A tilting camera head looks out through the nose of a toy rover. This part surrounds it, hides the works and forms the front half of its bearings. Datum: tilt axis (y), with x to the rear and z up.
- Nose opening: 37.8 mm wide at the seam between the body's upper and lower halves (z = -12), above and below which its sides lean in by 0.75 degrees; from z = -28.1 to 27.4, corner radii 17.4 mm above and 15.4 below. The skin slopes back, through about (x, z) = (-27, -12), (-22, 14) and (-10, 29).
- Head: 31 mm wide, reaches 24 mm above and below the axis while it turns from 20 degrees down to 25 up. With the head level, the ring round its night lamp, 13 mm across, stands forward to x = -17 at (y, z) = (-5.5, 11).
- Its trunnions are 7 mm across out to at least y = ±23.
- A bracket behind meets this part at x = 0 and holds the rear half of each bearing. Screws of 2.2 x 6.5 mm come through its 2 mm flange at (y, z) = (±20, 15.5) and (±22.5, -16.5).
- A knock pushes back on the rim with 50 N.
- 50,000 a year.

Splitting the bearings at x = 0 lets the head be laid in from behind and shut in by the bracket. So I make a black ABS funnel with a 2 mm flange on that plane. A knock presses the flange against the bracket and doesn't pull on the screws.

The outside is 37 mm wide at the mouth and grows slightly toward the rear, which leaves 0.2 to 0.4 mm to the opening. The front edge is cut to the slope of the nose. The wall is 1 mm at the foremost edge and thickens to about 2.3 mm at the flange, with a small step on the way. Since the inside narrows toward the rear, a plain core draws out of it forward. At its tightest it clears the head by about 0.8 mm at the sides, 1 mm at the top and 0.7 mm at the upper corner that the night lamp's ring passes when the head is fully up.

The half bearings have a 7.2 mm bore and are about 6 mm long, enough for a light head that turns slowly. Four bosses with 5.3 mm deep pilot holes take the screws' 4.5 mm of thread.

CAD program (build123d, mm):

```python
"""Camera socket."""

import math
from build123d import *

SEAM = 46
DRAFT = 0.75
RIB_DRAFT = 0.6
SMALL_PILOT = 1.75
SMALL_BOSS = 4.6
PIVOT = (-61, 0, 58)
SOCKET_MOUTH, SOCKET_TOP, SOCKET_BOTTOM, SOCKET_W, SOCKET_R = -28, 27, -27.7, 37, (17, 15)
SOCKET_RIM = [(-26.5, -29), (-27.4, -14), (-25.8, 2), (-22.2, 14), (-16.6, 23), (-9.5, 29)]  # side view, x and z
SOCKET_FUNNEL = [(SOCKET_MOUTH, 1), (-20, 1.1), (-18.5, 1.7), (1, 2.05)]  # x and depth of its inside, which has a step behind the rim
TRUNNION_D = 7
LUG_Y = 20
LUG_Z = 15.5
LOW_LUG = (22.5, -16.5)
FLANGE = 2
CUT, KEEP = Mode.SUBTRACT, Mode.INTERSECT


def slope(angle):
    return math.tan(math.radians(angle))


def post(d, root, tip, draft=DRAFT, mode=Mode.ADD):
    """A round boss or core pin along z: d across at its tip, wider toward its root."""
    wide = d / 2 + abs(tip - root) * slope(draft)
    with Locations((0, 0, (root + tip) / 2)):
        if draft:
            Cone(*((wide, d / 2) if root < tip else (d / 2, wide)), abs(tip - root), mode=mode)
        else:
            Cylinder(d / 2, abs(tip - root), mode=mode)


def pilot(d, mouth, floor):
    """A drafted hole for a thread-forming screw, d across half way down."""
    post(d - abs(floor - mouth) * slope(RIB_DRAFT), mouth, floor, RIB_DRAFT, CUT)
    post(d, mouth, mouth + math.copysign(0.3, floor - mouth), 45, CUT)


def rib(x, y, long, wide, root, tip, r=0, draft=RIB_DRAFT, mode=Mode.ADD):
    """A drafted rib, pad or pocket along z: long by wide at its tip, larger toward its root."""
    faces = []
    for z, grow in ((root, abs(tip - root) * slope(draft)), (tip, 0)):
        with BuildSketch(Plane(origin=(x, y, z))) as outline:
            RectangleRounded(long + 2 * grow, wide + 2 * grow, r + grow) if r else Rectangle(long + 2 * grow, wide + 2 * grow)
        faces.append(outline.sketch.face())
    loft(faces, ruled=True, mode=mode)


def outline(points):
    with BuildSketch() as shape:
        with BuildLine():
            Polyline(*points, close=True)
        make_face()
    return shape.sketch


def along_x(at):
    return Location(at, (0, 90, 0))


def socket_section(x, grow):
    """The camera socket seen from the nose; its sides lean in above and below the seam."""
    seam, half = SEAM - PIVOT[2], SOCKET_W / 2 + grow
    top, bottom = SOCKET_TOP + grow, SOCKET_BOTTOM - grow
    right = [(half - (seam - bottom) * slope(DRAFT), bottom), (half, seam), (half - (top - seam) * slope(DRAFT), top)]
    with BuildSketch(Plane.YZ.offset(x)) as section:
        add(outline([*right, *((-y, z) for y, z in right[::-1])]))
        fillet(section.vertices().group_by(Axis.Y)[-1], SOCKET_R[0] + grow)
        fillet(section.vertices().group_by(Axis.Y)[0], SOCKET_R[1] + grow)
    return section.sketch.face()


def socket_room():
    return loft([socket_section(x, -depth) for x, depth in SOCKET_FUNNEL], ruled=True, mode=Mode.PRIVATE)


def socket_flange(start, end):
    """The flange by which socket and bracket meet, with half of each tilt bearing."""
    with BuildPart() as flange:
        with BuildSketch(Plane.YZ.offset(start)):
            RectangleRounded(2 * (LUG_Y + 2.5), 2 * (LUG_Z + 2.5), 2.5)
            with Locations((0, LOW_LUG[1])):
                SlotCenterToCenter(2 * LOW_LUG[0], 5)
        extrude(amount=end - start)
        with BuildSketch(Plane.XZ):
            Circle(TRUNNION_D / 2 + 1.8)
            Rectangle(20, 20, align=(Align.MIN if end > 0 else Align.MAX, Align.CENTER), mode=KEEP)
        extrude(amount=LUG_Y + 2.3, both=True)
    return flange.part


def lugs():
    return [(s * y, z) for s in (-1, 1) for y, z in (LOW_LUG, (LUG_Y, LUG_Z))]


with BuildPart() as socket:
    loft([socket_section(x, (x - SOCKET_MOUTH) * slope(RIB_DRAFT)) for x in (SOCKET_MOUTH, 0)], ruled=True)
    with BuildSketch(Plane.XZ):  # the rim follows the snout
        with BuildLine():
            Spline(*SOCKET_RIM)
            Polyline(SOCKET_RIM[-1], (1, SOCKET_RIM[-1][1]), (1, SOCKET_RIM[0][1]), SOCKET_RIM[0])
        make_face()
    extrude(amount=SOCKET_W, both=True, mode=KEEP)
    add(socket_flange(-FLANGE, 0))
    for y, z in lugs():
        tie = abs(y) - LUG_Y + 2  # from the boss to the wall
        with BuildPart(mode=Mode.PRIVATE) as boss:
            rib(0, 0, SMALL_BOSS, SMALL_BOSS + tie, 0, -6.5, SMALL_BOSS / 2 - 0.1)
        with Locations(along_x((0, y - math.copysign(tie / 2, y), z))):
            add(boss.part)
    add(socket_room(), mode=CUT)
    with Locations(*[along_x((0, y, z)) for y, z in lugs()]):
        pilot(SMALL_PILOT, 0, -5.3)
    Cylinder(TRUNNION_D / 2 + 0.1, 60, rotation=(90, 0, 0), mode=CUT)

result = socket.part
```
